- **Needed:** 14 in each coolant unit, 1,400 a year.
- **Job:** a welded-in socket for vents, valves, sensors and an expansion vessel.
- **Fittings:** male thread ISO 7-1 R 1/2, 12 mm long, sealed on the thread.
- **Main host:** 304 stainless pipe, 60.3 mm outside, 2.8 mm wall. The socket's outer face stands 39 mm from the pipe's axis, so that a spanner and a torch have room. The hole is drilled to suit. Other hosts have thinner or thicker walls, and some are flat. All are stainless but one, a drip tray of 1.52 mm mild steel.
- **Load:** pressure 6.9 bar. The heaviest fitting is a vessel of about 3.5 kg, standing upright.
- **Medium:** 25% propylene glycol, up to 65 °C.

A plain ring suits every host, so one part serves all 14 places. It is turned from 304 bar, which welds to the stainless pipe, and screw-cut Rp 1/2 right through. In the mild-steel tray it is welded with 309L filler.

The outside is 27.8 mm, which leaves 3.4 mm of wall outside the thread and fits a 28 mm drilled hole with 0.2 mm of play.

Length follows from the curved pipe. At the ring's edge the pipe's inner wall lies 23.5 mm from the axis. With the face at 39 mm, a length of 16 puts the back at 23, just through the wall all round. The fitting's 12 mm of thread also fits inside it.

Pressure pushes a fitting out with only 0.69 × 345 mm² = 0.24 kN. A 0.5 mm chamfer breaks the outer edge. The thread is masked when the pipe is coated.

CAD program (FreeCAD, mm):

```python
"""Short boss. Its outer face is on z = 0; the main pipe's axis lies at z = -39."""

import FreeCAD as App
import Part
from FreeCAD import Vector

R_THREAD = 20.96
BOSS_D = 27.8
SHORT_BOSS_L = 16

base = Vector(0, 0, -SHORT_BOSS_L)

boss = Part.makeCylinder(BOSS_D / 2, SHORT_BOSS_L, base)
top_edges = [e for e in boss.Edges if e.CenterOfMass.z > -0.01]
boss = boss.makeChamfer(0.5, top_edges)

bore = Part.makeCylinder(R_THREAD / 2, SHORT_BOSS_L, base)
result = boss.cut(bore)

Part.show(result)
```
